- Job: carries a 12 mA control signal from a car's charging plug. It must touch last and part first.
- Datum: the contact's rear shoulder; forward is toward the plug.
- Plug pin: 3 mm, round.
- The power contacts beside it end 24 mm forward. This one must end at least 2 mm earlier.
- Plastic bore round it: 6.1 mm at the shoulder, narrowing to 5.6 mm at 21.7 mm, where a web with a 3.6 mm hole holds it in.
- Behind the shoulder: 1 mm of foam with a 3 mm hole that must seal on the contact, then a plastic support with a 4 mm hole, ending 5.9 mm back.
- Lead: 0.22 mm² stranded wire, fixed on by machine before the contact is pushed in from behind.
- Damp air, -30 to +40 °C.
- 200,000 a year.

Tiny current means that steady, clean contact matters more than copper area. I turn the piece from phosphor bronze, which is springy, and silver it.

It ends 21.5 mm forward, 2.5 mm behind the power contacts. A body of 5.5 mm forms the shoulder; ahead of it the contact is 5 mm, clear of the narrowing bore. The 2.8 mm bore is 0.2 mm under the pin, with a chamfered mouth.

Four slits would leave very thin fingers at this size, so there are two. A window 3.2 mm wide is milled right across, and a 1.5 mm slit opens it to the tip. Each finger is 0.9 mm thick at its middle and about 14.5 mm long. The pin, wider than the bore, bears on the finger's edges beside the slit and spreads it by 0.17 mm: 3EI/L³ = 14 N/mm gives about 2.4 N.

The 3.7 mm tail fills the foam's 3 mm hole and passes the support. A 2 mm barrel behind it, bored 0.8 mm for 4 mm, is crimped on the wire. Bronze hard enough for the fingers can crack or spring back in the crimp, so I have the barrel alone annealed, by a short induction heating before the piece is silvered. A cooled collet grips the 3.7 mm tail meanwhile and keeps the heat from the fingers, which begin 14 mm ahead of the barrel and must stay hard.

The part in CadQuery (millimetres):

```python
"""Signal contact. Two fingers, freed by a window that is milled across behind the band.

Turned from spring-hard bronze; the crimp barrel alone is annealed, before silvering.
"""

import cadquery as cq

SLEEVE_L, STAGGER = 24, 2.5  # the power contacts' length, and how much shorter this one is, so that it makes last and breaks first
SIGNAL_SLEEVE = dict(tube=9.3, pin=3, length=SLEEVE_L - STAGGER, body=5.5, fingers=5, bore=2.8, tail=3.7, seal=3, barrel=2, crimp=0.8, crimp_l=4, slit=1.5)
FINGER_L = 14
SLEEVE_FLOOR = 6
LEAD_IN = 0.4
TAIL_L = 14
RECESS = 0.2
SIGNAL_WINDOW = (6.5, 19)


def sleeve(length, body, fingers, bore, tail, barrel, crimp, crimp_l, **_):
    """A contact sleeve as turned, with its crimp barrel; the bore is 0.2 under the pin."""
    profile = [
        (0, crimp_l - TAIL_L + 0.3 * crimp),
        (crimp / 2, crimp_l - TAIL_L),
        (crimp / 2, -TAIL_L),
        (barrel / 2, -TAIL_L),
        (barrel / 2, crimp_l + 1 - TAIL_L),
        (tail / 2, crimp_l + 1 - TAIL_L),
        (tail / 2, 0),
        (body / 2, 0),
        (body / 2, length - FINGER_L),
        (fingers / 2, length - FINGER_L),
        (fingers / 2, length),
        (bore / 2 + LEAD_IN, length),
        (bore / 2, length - LEAD_IN),
        (bore / 2, SLEEVE_FLOOR),
        (0, SLEEVE_FLOOR - 0.3 * bore),
    ]
    return cq.Workplane("XZ").polyline(profile).close().revolve(360, (0, 0), (0, 1))


length, body, bore, slit_w = (SIGNAL_SLEEVE[key] for key in ("length", "body", "bore", "slit"))
low, high = SIGNAL_WINDOW
window_w = bore + 2 * RECESS

window = (
    cq.Workplane("YZ")
    .center(0, (low + high) / 2)
    .slot2D(high - low + window_w, window_w, 90)
    .extrude(body, both=True)
)
slit = (
    cq.Workplane("YZ")
    .center(0, length)
    .rect(slit_w, 2 * (length - high))
    .extrude(body, both=True)
)

result = sleeve(**SIGNAL_SLEEVE).cut(window).cut(slit)
```
